This plate joins a tool changer's master to the robot wrist. Datum: the master's top face, heights up, angles from +x.

- Below: six M10x55 bolts on a 125 mm circle from 0°, standing 17.5 mm out of the master; a 10 mm dowel at 270°, 10 mm out. A 110 mm cover stands 4 mm proud, needs slight end play, and pushes up with 6.7 kN. Its 38 mm tower rises to 38 mm. The master's sides are flat at x = ±82.5 mm, where modules bolt on.
- At -15°: switches with 16 mm washers and a 17 mm wide plug holder, 30 mm high and out to 76 mm. Cable plugs come on from outside.
- Above: wrist with a 63 mm recess, six M10 bolts on 125 mm from 15°, and 10 mm dowels at 105°, 165° and 270°, each in a steel liner 11.6 x 12 mm.

It carries 200 kg, whose centre of mass can lie 341 mm below the wrist face: 670 N m of bending there, and 1,000 N m of twist. Room: 185 mm along x, 55 mm high. Keep it light and cheap; 600 a year.

Tower height sets the thickness: 38 mm plus 4 mm of clearance makes 42, with a 3 mm boss for the wrist's recess. A solid plate this thick is stiff enough in 6061-T6, cheaper than a stronger alloy. It is turned from bar, drilled from both faces, and milled for slot and flats.

The recess for the cover is 4.15 mm deep, which gives 0.15 mm of end play. The ring round the 46 mm bore holds the cover down.

Both bolt patterns share one circle, 15° apart. The wrist bolts' heads sink 17 mm into the underside, so they must go in before the master does. They leave 2.6 mm to the neighbouring M10 threads.

A slot 19 mm wide runs through the full height, so the plate can be lowered over tower, switches and plugs. It flares beyond 76 mm to give the cable plugs room. The thread at 0° keeps only 1.7 mm of wall beside it, the plate's weakest place.

CAD program (CadQuery, mm):

```python
"""Interface plate."""

from math import cos, radians, sin, tan
import cadquery as cq

M10 = (10, 1.5)
CLEAR = {M10: 11}
COUNTERBORE = {M10: 17.5}
EDGE = 0.3
BREAK = 0.5
SINK = 0.2  # the steel liners stay this far under the wrist face
ACROSS_FLATS = 165
PLATE_H = 42
BOLT_R = 125 / 2
BOLT_AT = range(0, 360, 60)
WRIST_BOLT_AT = range(15, 360, 60)
DOWEL_D = 10
DOWEL_AT = 270
WRIST_DOWEL_AT = (105, 165)
WRIST_BOLT_SEAT = 17
PLATE_D, BOSS_D, BOSS_H, PLATE_BORE = 170, 63, 3, 46
SLOT_AT, SLOT_W = -15, 19
FLARE_FROM, FLARE_ANGLE, FLARE_R = 76, 50, 5
LINER_D, LINER_L = 11.6, 12  # wall of 0.8
LINER_AT = (*WRIST_DOWEL_AT, DOWEL_AT)
COVER_D, COVER_H, COVER_SEAT, COVER_PLAY = 110, 10, 6, 0.15  # the end play is 0.05 to 0.25


def slope(angle):
    return tan(radians(angle))


def polar(r, angle):
    return r * cos(radians(angle)), r * sin(radians(angle))


def down(r, angles):
    """Places on a circle, for what goes in from above."""
    return [polar(r, a) for a in angles]


def up(r, angles):
    """Places on a circle, for what goes in from below."""
    return [polar(r, -a) for a in angles]


DOWEL_SLIP = DOWEL_D + 0.03

PLATE_RECESS = COVER_H - COVER_SEAT + COVER_PLAY
PLATE_INSIDE = [(COVER_D / 2 + BREAK, 0), (COVER_D / 2, BREAK), (COVER_D / 2, PLATE_RECESS),
                (PLATE_BORE / 2 + BREAK, PLATE_RECESS), (PLATE_BORE / 2, PLATE_RECESS + BREAK),
                (PLATE_BORE / 2, PLATE_H + BOSS_H - BREAK), (PLATE_BORE / 2 + BREAK, PLATE_H + BOSS_H)]
PLATE_OUTSIDE = [(BOSS_D / 2 - EDGE, PLATE_H + BOSS_H), (BOSS_D / 2, PLATE_H + BOSS_H - EDGE), (BOSS_D / 2, PLATE_H),
                 (PLATE_D / 2 - BREAK, PLATE_H), (PLATE_D / 2, PLATE_H - BREAK), (PLATE_D / 2, BREAK), (PLATE_D / 2 - BREAK, 0)]

top = cq.Workplane("XY", origin=(0, 0, PLATE_H))
bottom = cq.Workplane(cq.Plane(origin=(0, 0, 0), xDir=(1, 0, 0), normal=(0, 0, -1)))

flats = cq.Workplane("XY").box(ACROSS_FLATS, 2 * PLATE_D, PLATE_H + BOSS_H, centered=(True, True, False))

mouth = (PLATE_D / 2 + 2, SLOT_W / 2 + (PLATE_D / 2 + 2 - FLARE_FROM) * slope(FLARE_ANGLE))
slot = (
    cq.Workplane("XY")
    .polyline([(0, -SLOT_W / 2), (FLARE_FROM, -SLOT_W / 2), (mouth[0], -mouth[1]),
               mouth, (FLARE_FROM, SLOT_W / 2), (0, SLOT_W / 2)])
    .close()
    .extrude(PLATE_H + BOSS_H)
    .edges("|Z").edges(">>X[1]").fillet(FLARE_R)
    .rotate((0, 0, 0), (0, 0, 1), SLOT_AT)
)

plate = (
    cq.Workplane("XZ")
    .polyline(PLATE_INSIDE + PLATE_OUTSIDE)
    .close()
    .revolve(360, (0, 0, 0), (0, 1, 0))
    .intersect(flats)
    .cut(slot)
)

# from above
plate = (
    plate.copyWorkplane(top)
    .pushPoints(down(BOLT_R, BOLT_AT))
    .cskHole(M10[0], M10[0] + 2 * EDGE, 90)
    .copyWorkplane(top)
    .pushPoints(down(BOLT_R, WRIST_BOLT_AT))
    .cskHole(CLEAR[M10], CLEAR[M10] + 2 * EDGE, 90)
    .copyWorkplane(top)
    .pushPoints(down(BOLT_R, LINER_AT))
    .cskHole(LINER_D, LINER_D + 2 * EDGE, 90, depth=LINER_L + SINK)
)

# from below
plate = (
    plate.copyWorkplane(bottom)
    .pushPoints(up(BOLT_R, BOLT_AT))
    .cskHole(M10[0], M10[0] + 2 * BREAK, 90, depth=PLATE_H / 2)
    .copyWorkplane(bottom)
    .pushPoints(up(BOLT_R, WRIST_BOLT_AT))
    .hole(COUNTERBORE[M10], WRIST_BOLT_SEAT)
    .copyWorkplane(bottom)
    .pushPoints(up(BOLT_R, [DOWEL_AT]))
    .cskHole(DOWEL_SLIP, DOWEL_SLIP + 2 * BREAK, 90)
)

result = plate
```
